On each arm of a quadcopter a motor stands above a small bay that houses its speed controller. Design the part that carries the motor and closes the bay; we need 240 a year.

Datum: motor axis, x outward along the arm, mm. The motor's foot has four M3 threads on a 32 mm circle, at 45° to x. Its base is open at four places on the x and y axes, 20 mm out, each 17 x 10, and its windings need air there. The mount below has M3 threads at (-32, ±19.5) and (48, ±11). Its bay runs from x = -37 to 43 and is up to 55 wide. A tube clamp rises at x = -40, and nothing should stand out beyond 60 wide or x = 56.

The motor pulls up with 70 N and twists with 1.7 N m. It works outdoors, in dry air.

A flat lid that is also a motor bracket can be a single laser-cut plate, here 2 mm of 6061-T6, deburred and anodised. The metal also carries some of the motor's heat into the mount.

Thrust hangs the plate between its two pairs of bolts, 80 mm apart. The front pair takes 70 × 32/80 = 28 N. At the motor's front screws that gives 28 N × 37 mm over about 51 mm of metal, or some 30 MPa, so 2 mm is ample.

The outline runs from x = -39, just clear of the clamp, to 53, and is about 58 mm wide, so it covers the bay. Four slots, 14 x 8 mm, lie 19 mm out under the openings of the motor's base and let air through to the windings. They sit between the motor's screws, which keep solid metal round them. There is a 14 mm eye on the axis. All screw holes are 3.4 mm.

The part in CadQuery (millimetres):

```python
"""Motor plate."""

import math
import cadquery as cq

M3_CLEAR = 3.4
PLATE_T = 2
MOTOR_PLATE_SIDE = [(-39, 23.5, 4), (-6, 29, 40), (18, 29, 40), (34, 25.5, 20), (53, 15.5, 5)]
PLATE_BOLTS = [(-32, -19.5), (-32, 19.5), (48, -11), (48, 11)]
MOTOR_FOOT_D = 32
MOTOR_EYE_D = 14


def turned(x, y, degrees):
    a = math.radians(degrees)
    return x * math.cos(a) - y * math.sin(a), x * math.sin(a) + y * math.cos(a)


def ring_of(radius, count, start=0):
    return [turned(radius, 0, start + k * 360 / count) for k in range(count)]


def both_sides(side):
    """The corners of an outline that is symmetric about X, from those on its +Y side."""
    return [(x, -y, r) for x, y, r in side] + side[::-1]


def rounded(corners, thickness):
    """A plate through corners (x, y, radius)."""
    shape = cq.Workplane("XY").polyline([corner[:2] for corner in corners]).close().extrude(thickness)
    for x, y, radius in corners:
        if radius:
            corner = cq.selectors.NearestToPointSelector((x, y, thickness / 2))
            shape = shape.edges("|Z").edges(corner).fillet(radius)
    return shape


MOTOR_FOOT = ring_of(MOTOR_FOOT_D / 2, 4, 45)

plate = (
    rounded(both_sides(MOTOR_PLATE_SIDE), PLATE_T)
    .faces(">Z")
    .workplane(origin=(0, 0, 0))
    .hole(MOTOR_EYE_D)
    .pushPoints(MOTOR_FOOT + PLATE_BOLTS)
    .hole(M3_CLEAR)
    .polarArray(19, 0, 360, 4)  # cooling air for the windings
    .slot2D(14, 8, 90)
    .cutThruAll()
)

result = plate
```
